- Outer roof of a small folding quadcopter; it carries a sensor turret and keeps the power button in. 100,000 a year.
- Datum: x right, y to the nose, z up from the floor, in mm.
- It lies on a frame whose crowned top is at z 62.2 near y 34 and falls to both ends. Room: half width 15 at the tail, 29 at y 37, 20 at the nose; y from -48 to 87.
- The frame is open under the cover's fittings: a window 24 wide, y 22 to 36.2, below the turret; a cup Ø12.5 with its floor at z 58.7 round the button; and a cup at each of the cover's four screws, at least Ø3.85, with its floor at z 52.3 at the tail and 54.6 at the nose.
- Screws 1.7 × 5 rise through the frame at (±6.5, -41) and (±11, 73), heads seated at z 51.3 and 53.6.
- Turret: flat foot 12.4 × 12.5, y 23 to 35.5, at z 63.4; two 1.7 mm screws from below at (±3.2, 28.4); a 9 × 2.9 plug passes at (0, 32.6).
- Button: Ø9.7 at (0, 13.5), flange Ø11.7 with its top at z 60.2. Stop it after 0.4 of lift.
- Hide the shell joint across the nose, at z 50.4 and y 83.3, for 18 either side.
- Outdoor use, seen from above.

This is the face of the product and carries little load, so it is a thin ABS moulding: a 1.0 mm skin that follows the frame's crown.

Four bosses reach down to the screws. Their 1.35 mm pilots are 4.6 mm deep for 4 mm of thread and end at least 1 mm below the outer surface, so no screw breaks through.

The crown would let the turret rock. A flat pad, 1.6 mm thick, gives it a seat at z 63.4 and takes the clamping of its two screws.

Round the 10.0 mm button hole a collar hangs down to z 60.6. It guides the button and stops its flange after 0.4 mm.

At the nose the cover turns down to z 44.2 as a bowed apron, 38.4 mm wide, over the shell joint. Sixteen upright ribs, 0.4 mm proud in the middle and 0.5 mm toward the ends, give it the look of a grille. They run in the direction in which the mould opens, so they need no slide.

CAD program (build123d, mm):

```python
"""Top cover."""

import math
from functools import cache
from build123d import *

WALL = 1.0
DRAFT = 1.0
DEEP_DRAFT = 0.6  # on deep walls, posts and bores
SHELL_SCREW, SMALL_SCREW = 1.7, 1.4  # tapping screws
PILOT = {SHELL_SCREW: 1.35, SMALL_SCREW: 1.1}
CLEAR = {SHELL_SCREW: 1.9, SMALL_SCREW: 1.6}
BOSS = {SHELL_SCREW: 3.6, SMALL_SCREW: 3.1}
LEAD_IN = 0.3
SIDES = (1, -1)
NOSE_Y = 83.3
ROOF_ROWS = [  # y, height of the crown, x of the crease
    (-56, 56.6, 17.8), (-38, 58.7, 17.8), (-20, 60.6, 17.8), (-2, 62.1, 17.8), (16, 63, 17.8), (34, 63.3, 17.5), (50, 63, 17.1), (64, 62.1, 16.5), (77, 60, 15.8), (88, 56.4, 15.2)]
CROWN, CREASE, WING_DROP, ROOF_HALF = 0.5, (1.8, 0.5), 1.2, 36
COVER_PLAN = [(13.8, -47.2, 2), (14.9, 21.2, 24), (27.6, 37, 0.6), (25.2, 63.3, 6), (17.4, NOSE_Y), (17.4, NOSE_Y + 0.8)]
COVER_SEAM, SEAM_W, SEAM_DEPTH = [(30, 60.3), (15, 70.4), (0, 75.2, 45)], 0.5, 0.1  # the bowed line across the nose
GRILLE_HALF, GRILLE_Z, GRILLE_BACK, GRILLE_FRONT, GRILLE_BOW = 19.2, 44.2, 83.5, 84.8, 0.5
GRILLE_RIBS, GRILLE_PITCH, GRILLE_RIB = 16, 2.2, (1.1, 0.5)
COVER_SCREWS = [(6.5, -41, 52.3), (11, 73, 54.6)]  # x, y, foot of the boss
BUTTON_Y = 13.5
BUTTON_D = 9.7
BUTTON_COLLAR_Z = 60.6
NECK_HALF, NECK_Y, NECK_Z, NECK_PAD_Z = 6.2, (23, 35.5), 63.4, 61.8
TURRET_SCREW = (3.2, 28.4)
TURRET_CABLE = (0, 32.6)
SOCKETS = {"Turret": (7, 0, 19.9, 0), "Video": (4, 11.5, 5, 90), "Servo": (3, 0, 32.4, 0), "Tail light": (4, 0, -18.5, 0), "Nose lamp": (4, -11.5, 5, 90)}  # pins, x, y, turn
SOCKET_DEPTH = 2.9


def lean(depth, draft=DRAFT):
    return abs(depth) * math.tan(math.radians(draft))


def paired(half):
    """The corners of a right half, and those of the left half after them."""
    return [*half, *((-p[0], *p[1:]) for p in reversed(half))]


def rect(x0, x1, y0, y1, r=0):
    return [(x0, y0, r), (x1, y0, r), (x1, y1, r), (x0, y1, r)]


def centred(x, y, w, h, r=0):
    return rect(x - w / 2, x + w / 2, y - h / 2, y + h / 2, r)


def outline(corners):
    """A face through corners (x, y) or (x, y, radius)."""
    points, runs, edges = [Vector(*c[:2]) for c in corners], [], []
    for corner, before, here, after in zip(corners, points[-1:] + points, points, points[1:] + points[:1]):
        r = corner[2] if len(corner) > 2 else 0
        u, v = (before - here).normalized(), (after - here).normalized()
        half = math.radians(u.get_angle(v)) / 2
        runs.append([here + u * (r / math.tan(half)), here + (u + v).normalized() * (r / math.sin(half) - r), here + v * (r / math.tan(half))] if r else [here])
    for run, following in zip(runs, runs[1:] + runs[:1]):
        if len(run) > 1:
            edges.append(Edge.make_three_point_arc(*run))
        if (run[-1] - following[0]).length > 1e-6:
            edges.append(Edge.make_line(run[-1], following[0]))
    return Face(Wire(edges))


def drafted(corners, start, end, draft=DRAFT, plane=Plane.XY):
    """An outline extruded from start to end along the plane's normal, narrowing on its way."""
    way = Vector(0, 0, math.copysign(1, end - start))
    solid = Solid.extrude(outline(corners), (0, 0, end - start))
    if draft:
        solid = solid.draft([f for f in solid.faces() if abs(f.normal_at().Z) < 0.5], Plane((0, 0, 0), z_dir=way), draft)
    return plane.offset(start).location * solid


def tapered(x, y, d, start, end, draft=DEEP_DRAFT, plane=Plane.XY):
    """A post or hole of diameter d at start, narrowing toward end."""
    foot = Plane(plane.from_local_coords((x, y, start)), x_dir=plane.x_dir, z_dir=plane.z_dir * math.copysign(1, end - start))
    h = abs(end - start)
    return Solid.make_cone(d / 2, d / 2 - lean(h, draft), h, foot) if draft else Solid.make_cylinder(d / 2, h, foot)


def beyond(point, normal, by=0):
    """All that lies beyond a plane, which is first moved back."""
    normal = Vector(normal).normalized()
    return Plane(Vector(point) - normal * by, z_dir=normal).location * Solid.make_box(600, 600, 300, Plane((-300, -300, 0)))


def both(*solids):
    """These solids and their mirror images on the left."""
    return [*solids, *(s.mirror(Plane.YZ) for s in solids)]


def cut(*solids):
    add(list(solids), mode=Mode.SUBTRACT)


def lead_in(x, y, d, start, end, plane=Plane.XY):
    """The chamfer at the mouth of a hole of diameter d."""
    return tapered(x, y, d + 2 * LEAD_IN, start, start + math.copysign(LEAD_IN + 0.1, end - start), 45, plane)


def pilot_hole(x, y, size, start, end, plane=Plane.XY):
    return tapered(x, y, PILOT[size], start, end, 0.5, plane) + lead_in(x, y, PILOT[size] - 0.2, start, end, plane)


def through_hole(x, y, d, start, end, plane=Plane.XY):
    return tapered(x, y, d, start, end, 0, plane)


@cache
def roof(drop):
    """All that lies under the top cover's surface, lowered by drop."""
    sections = []
    for y, crown, x in ROOF_ROWS:
        z = crown - drop
        right = [(x, y, z - CROWN), (x + CREASE[0], y, z - CROWN - CREASE[1]), (ROOF_HALF, y, z - CROWN - CREASE[1] - WING_DROP), (ROOF_HALF, y, 0)]
        rim = paired(right)
        sections.append(Wire([Edge.make_three_point_arc(rim[-1], (0, y, z), rim[0]), *(Edge.make_line(a, b) for a, b in zip(rim, rim[1:]))]))
    return Solid.make_loft(sections)


def grille_front(x):
    return GRILLE_FRONT + GRILLE_BOW * (1 - (x / GRILLE_HALF) ** 2)


def plug_slot(x, y, pins, start, end, plane=Plane.XY):
    """A slot that a JST SH plug passes."""
    return drafted(centred(x, y, pins + 2.6, SOCKET_DEPTH + 0.3, 0.5), start, end, 0, plane)


def neck_plan():
    return rect(-NECK_HALF, NECK_HALF, *NECK_Y, 1.5)


with BuildPart() as grille:
    bow = [(GRILLE_HALF, GRILLE_BACK - 1), (GRILLE_HALF, GRILLE_FRONT, 0.9), (0, GRILLE_FRONT + 2 * GRILLE_BOW, 300), (-GRILLE_HALF, GRILLE_FRONT, 0.9), (-GRILLE_HALF, GRILLE_BACK - 1)]
    add(drafted(bow, GRILLE_Z, 60, DEEP_DRAFT))
    ribs = [(i - (GRILLE_RIBS - 1) / 2) * GRILLE_PITCH for i in range(GRILLE_RIBS)]
    add([drafted(centred(x, grille_front(x), GRILLE_RIB[0], 2 * GRILLE_RIB[1]), GRILLE_Z, 60, DEEP_DRAFT) for x in ribs])
    cut(beyond((0, GRILLE_FRONT + 0.8, 55.6), (0, 1, 0.8)))
    cut(beyond((0, GRILLE_BACK, GRILLE_Z), (0, -1, -lean(1, DEEP_DRAFT))))
with BuildPart() as part:
    add(drafted(paired(COVER_PLAN), 50, 70, 0))
    cut(roof(WALL))
    add(grille.part)
    add([tapered(s * x, y, BOSS[SHELL_SCREW] + 0.1, z + 6.2, z) for x, y, z in COVER_SCREWS for s in SIDES])
    add(tapered(0, BUTTON_Y, BUTTON_D + 2.3, 64, BUTTON_COLLAR_Z, DRAFT))
    add(roof(0), mode=Mode.INTERSECT)
    seam = [*COVER_SEAM, *((-x, y) for x, y in COVER_SEAM[-2::-1])]
    cut(drafted([*seam, *((x, y - SEAM_W, *r) for x, y, *r in reversed(seam))], 50, 70, 0) - roof(SEAM_DEPTH))
    add(drafted(neck_plan(), NECK_PAD_Z, NECK_Z, 0))  # flat seat of the turret
    cut(*[pilot_hole(s * x, y, SHELL_SCREW, z, z + 4.6) for x, y, z in COVER_SCREWS for s in SIDES])
    cut(through_hole(0, BUTTON_Y, BUTTON_D + 0.3, 58, 66), plug_slot(*TURRET_CABLE, SOCKETS["Turret"][0], 58, 66))
    cut(*both(through_hole(*TURRET_SCREW, CLEAR[SHELL_SCREW], 58, 66)))

result = part.part
```
